Everything that a small delivery robot carries rests on this part. Coordinates in mm from its middle, y rearward.

- Load: 30 kg anywhere on top, 300 N, through a 2.4 mm plastic cover that lies flat on it and reaches ±220 inside.
- Support: four posts, 32 across, with M6 threads in their tops, at (±172, ±160).
- The cover has four round dimples, 140 from the middle on both axes. They bulge 1.5 below its underside and are up to 43 across.
- In each dimple, customers bolt framing with two M6 screws, 20 apart and square to the line from the middle. An M4 screw between them holds the cover.
- An angle for the rear grip hangs below, with M5 threads at (±60, 194).
- Sag no more than 2 under the full load.
- The robot is lifted by hand, so weight counts. 200 a year.

Sag decides the thickness. Taken as a beam over the 344 mm between the posts, 300 N in the middle bends 5 mm aluminium by a little over 1 mm. At 3 mm it would sag more than four times as far. Held only at its corners it sags somewhat more. The worst place for the load is the middle of the front edge, which has no angle below to stiffen it: there a band 95 mm wide, thinned by a pocket, carries nearly all of it. As a beam over the same 344 mm it sags about 4 mm if its ends turn freely on the posts, twice the limit, and about 1 mm if the posts hold them rigid. So the limit is to be tested with the load at the middle of the front edge as well as of the plate, before a batch is cut.

The plate is 420 mm square and laser-cut. Four openings of 80 × 80 mm lie clear of the posts and fixings, and bring it to about 2 kg; steel of this thickness would weigh nearly 6 kg.

The cover has to lie flat, so nothing may stand up. The post and grip screws are countersunk. Where the cover's dimples bulge down, pockets 46 mm across and 1.5 mm deep are milled to receive them.

Eight M6 nuts and four M4 nuts are pressed in from below. The customer's screws thus pull on steel threads, and a worn nut can be replaced without a new plate.

The model, in CadQuery:

```python
"""Deck plate."""

import cadquery as cq

POST_X = 172
POST_Y = 160
RECESS_AT, RECESS_D, RECESS_DEEP = 140, 42, 1.5
MOUNT_APART = 20  # eight M6 threads for the user's framing
DECK_PLATE_T, DECK_PLATE_HALF = 5, 210
ANCHOR_SCREW = (60, 194)
CLEAR = {3: 3.4, 4: 4.5, 5: 5.5, 6: 6.6}
CLINCH = {3: 4.2, 4: 5.4, 5: 6.4, 6: 8.7}
SIDES = (-1, 1)  # right, left

POSTS = [(side * POST_X, end * POST_Y) for end in (-1, 1) for side in (-1, 1)]
RECESSES = [(RECESS_AT, 0), (0, RECESS_AT), (-RECESS_AT, 0), (0, -RECESS_AT)]
MOUNTS = [
    (x, side * MOUNT_APART / 2) if y == 0 else (side * MOUNT_APART / 2, y)
    for x, y in RECESSES
    for side in SIDES
]
DECK_POCKET_D = RECESS_D + 4
ANCHOR_SCREWS = [(side * ANCHOR_SCREW[0], ANCHOR_SCREW[1]) for side in SIDES]

windows = (
    cq.Workplane("XY")
    .rarray(150, 150, 2, 2)
    .rect(80, 80)
    .extrude(DECK_PLATE_T)
    .edges("|Z")
    .fillet(16)
)

plate = (
    cq.Workplane("XY")
    .box(2 * DECK_PLATE_HALF, 2 * DECK_PLATE_HALF, DECK_PLATE_T, centered=(True, True, False))
    .edges("|Z")
    .fillet(16)
    .cut(windows)
    .faces(">Z")
    .workplane(origin=(0, 0, 0))
    .pushPoints(RECESSES)
    .hole(CLINCH[4])
    .pushPoints(MOUNTS)
    .hole(CLINCH[6])
    .pushPoints(RECESSES)
    .circle(DECK_POCKET_D / 2)
    .cutBlind(-RECESS_DEEP)
    .pushPoints(POSTS)
    .cskHole(CLEAR[6], 2 * 6.72, 90)
    .pushPoints(ANCHOR_SCREWS)
    .cskHole(CLEAR[5], 2 * 5.6, 90)
)

result = plate
```
